Between the fixed cup and the swinging cap of a belt tensioner there is an open gap, and dust and splash must be kept from the spring and brake inside. Measured up from a shelf in the cup, the cup's bore is 67 mm in diameter and ends at a rim 4.5 mm high. A groove, 68.4 mm in diameter, runs from the shelf to 2 mm. The cap's lower edge is at 8 mm, and its bore there is about 61.5 mm. The cap swings 30° and should not be braked by the seal. A spring inside grows to 56.6 mm diameter. Temperatures run from -40 to 120 °C, and 150,000 seals a year must go in without tools or fasteners.

A rubbing lip would add drag and wear, so this is a labyrinth: a ring fixed in the cup whose collar stands up inside the cap. The collar reaches 12 mm, 4 mm past the cap's edge, with about 0.5 mm of air all round. Its inside diameter of 58.2 mm clears the spring.

The ring snaps in. A 68 mm bead with a sloped lower side passes the 67 mm bore and springs into the groove, which strains the ring by 0.5 / 33.5 = 1.5%. PA6 takes that easily.

A web, its top 0.5 mm above the rim, joins the outer wall to the narrower collar. Away from the bead, walls are 1.1 to 1.3 mm, so the ring cools evenly. The mould parts on the crest of the bead, and the collar tapers slightly, so two plates are enough.

The model, in CadQuery:

```python
"""Dust seal. Its bead snaps into the groove in the base. Its collar stands 4 mm up inside the cap and touches nothing: a labyrinth."""

import cadquery as cq

RIM_Z = 34.5
BORE_R = 33.5
SEAL_Z = 30
SEAL_GROOVE = (0.7, 2)
SEAL_R, SEAL_T, SEAL_TOP, BEAD = 30.3, 1.2, 42, 0.5


def outline(*corners):
    """A closed outline; a third number rounds that corner."""
    points = [c[:2] for c in corners]
    sketch = cq.Sketch().polygon(points + points[:1])
    for x, y, radius in (c for c in corners if len(c) == 3):
        sketch = sketch.reset().vertices(cq.selectors.NearestToPointSelector((x, y, 0))).fillet(radius)
    return sketch.reset()


def turned(*corners):
    """An outline in (radius, z), revolved about z."""
    return cq.Workplane("XZ").placeSketch(outline(*corners)).revolve(360, (0, 0, 0), (0, 1, 0))


wide, web, top, inner = SEAL_GROOVE[1], RIM_Z + 0.5 - SEAL_Z, SEAL_TOP - SEAL_Z, SEAL_R - SEAL_T
result = turned((BORE_R - SEAL_T, 0), (BORE_R - 0.2, 0), (BORE_R + BEAD, wide - 0.5), (BORE_R + BEAD, wide), (BORE_R, wide), (BORE_R, web, 1),
                (SEAL_R, web, 0.5), (SEAL_R - 0.1, top), (inner, top), (inner + 0.1, web - SEAL_T, 0.5), (BORE_R - SEAL_T - 0.1, web - SEAL_T, 0.5))
```
